At the start of a race the robot watches a gate with an infrared sensor, and this part holds that sensor above the nose. Datum: top of the 3 mm chassis plate z = 0; the plate's two 3.2 mm holes at x ±10, y = 0; nose toward -y.

- Sensor: 12 wide, 8.6 deep, 9.4 high, looking toward the nose. Centre at y 11.1, underside at z 18 to 26. One 2.2 mm screw enters it from below at x -1.2.
- Ten leads, 1.3 mm thick, side by side from x -12 to 3.3. They rise at y -7.6, arch to z 13 at y -4, then run back to lie on the plate by y 14. They must pass.
- Plugs stand at y -6.4 and beyond; the battery strap is at y 23.8.
- Load: 30 N toward the tail, at worst at the sensor's top.
- Indoor use; 1,000 a year.

The sensor has to look over the leads while the leads pass beneath it. I bend a Z from 1.5 mm sheet: a foot toward the nose, a web 35 mm wide and a shelf toward the tail. The shelf's top is at z 20.3, about 7 mm above the arch of leads.

The leads go through a window in the web, 27.6 x 3.2 mm, centred at z 6.3. It leaves only 7.4 mm of web beside it, and that settles the material. The push gives 30 x 23.4 = 702 N mm there, and 702/(7.4 x 1.5²/6) = 253 MPa. S355 steel keeps a factor of 1.4; common sheet aluminium would stay bent.

It is laser cut, bent, drilled, tumbled and powder coated against rust. The window's edge is 1.7 mm from the lower bend and may pull slightly out of shape. The upper window, diamonds, arrows and hexagon holes carry nothing.

The part in build123d (millimetres):

```python
"""Sensor bracket. Here y = 0 is the web's front face, 4.8 mm behind the screw holes; z = 0 is the plate's top."""

from build123d import *

SIDES = (1, -1)  # left, right
M3_CLEAR = 3.2
SB_T = 1.5
SB_BEND_R = 1.5
SB_W = 35
SB_H = 20.3
SB_FOOT = [(17.5, -3.2), (10.7, -10.4), (9.8, -8.4), (6.5, -7.4), (6.5, -3.8), (0, -3.8)]
SB_SHELF = [(17.5, 12.8), (7.8, 3.1), (6.2, 3.1), (6.2, 12.8), (0, 12.8)]  # the notches end where the bend begins
SB_SCREW_X, SB_SCREW_Y, SB_HEX_X, SB_HEX_Y, SB_HEX_AF = 10, -4.8, 14.7, 6.2, 2.8
SB_WINDOWS = [(6.3, 27.6, 3.2, 1.6), (14, 14, 3.2, 4)]  # height, length, width, tip
SB_DIAMOND_X, SB_DIAMOND_H, SB_DIAMOND = (11.7, 15.3), 13.9, (1.6, 3.2)
SB_ARROW_X, SB_ARROW_H, SB_ARROW = 13.5, 11.5, (2, 2)
GATE_Y = 6.3
GATE_SCREW_D = 2.2
GATE_SCREW_X = -1.2


def symmetric(half):
    """A half outline, closed by its mirror image in x."""
    return half + [(-x, y) for x, y in reversed(half) if x]


def polygon(points):
    """A face through the points, whichever way round they run."""
    area = sum(a[0] * b[1] - b[0] * a[1] for a, b in zip(points, points[1:] + points[:1]))
    return Face(Wire.make_polygon(points if area > 0 else points[::-1]))


def pointed_slot(y, length, width, tip):
    return symmetric([(length / 2 - tip, y - width / 2), (length / 2, y), (length / 2 - tip, y + width / 2)])


def bend_sketch(centre, radius, thickness, quadrant):
    """A quarter ring: the section of a bend."""
    with BuildSketch() as bend:
        with Locations(centre):
            Circle(radius + thickness)
            Circle(radius, mode=Mode.SUBTRACT)
            Rectangle(10, 10, align=tuple(Align.MIN if q > 0 else Align.MAX for q in quadrant), mode=Mode.INTERSECT)
    return bend.sketch


def sensor_foot_sketch():
    with BuildSketch() as foot:
        add(polygon(symmetric([(SB_W / 2, -SB_BEND_R), *SB_FOOT])))
    return foot.sketch


def sensor_web_sketch():
    with BuildSketch() as web:
        with Locations((0, SB_H / 2)):
            Rectangle(SB_W, SB_H - 2 * (SB_T + SB_BEND_R))
        cuts = [pointed_slot(*window) for window in SB_WINDOWS]
        (w, h), (arrow_w, arrow_h) = SB_DIAMOND, SB_ARROW
        for s in SIDES:
            cuts += [[(s * x + u, SB_DIAMOND_H + v) for u, v in symmetric([(0, -h / 2), (w / 2, 0), (0, h / 2)])] for x in SB_DIAMOND_X]
            cuts.append([(s * SB_ARROW_X + u, SB_ARROW_H + v) for u, v in symmetric([(0, -arrow_h), (arrow_w / 2, 0)])])
        for cut in cuts:
            add(polygon(cut), mode=Mode.SUBTRACT)
    return web.sketch


def sensor_shelf_sketch():
    with BuildSketch() as shelf:
        add(polygon(symmetric([(SB_W / 2, SB_T + SB_BEND_R), *SB_SHELF])))
        with Locations([(s * SB_HEX_X, SB_HEX_Y) for s in SIDES]):
            RegularPolygon(SB_HEX_AF / 2, 6, major_radius=False, rotation=30, mode=Mode.SUBTRACT)
        with Locations((GATE_SCREW_X, GATE_Y)):
            Circle(GATE_SCREW_D / 2 + 0.1, mode=Mode.SUBTRACT)
    return shelf.sketch


root = SB_T + SB_BEND_R
with BuildPart() as bracket:
    extrude(sensor_foot_sketch(), amount=SB_T)
    extrude(Plane.YZ * bend_sketch((-SB_BEND_R, root), SB_BEND_R, SB_T, (1, -1)), amount=SB_W / 2, both=True)
    extrude(Plane.XZ * sensor_web_sketch(), amount=SB_T, dir=(0, 1, 0))
    extrude(Plane.YZ * bend_sketch((root, SB_H - root), SB_BEND_R, SB_T, (-1, 1)), amount=SB_W / 2, both=True)
    extrude(Plane.XY.offset(SB_H - SB_T) * sensor_shelf_sketch(), amount=SB_T)
    with Locations([(s * SB_SCREW_X, SB_SCREW_Y, SB_T) for s in SIDES]):
        Hole(M3_CLEAR / 2, SB_T)

result = bracket.part
```
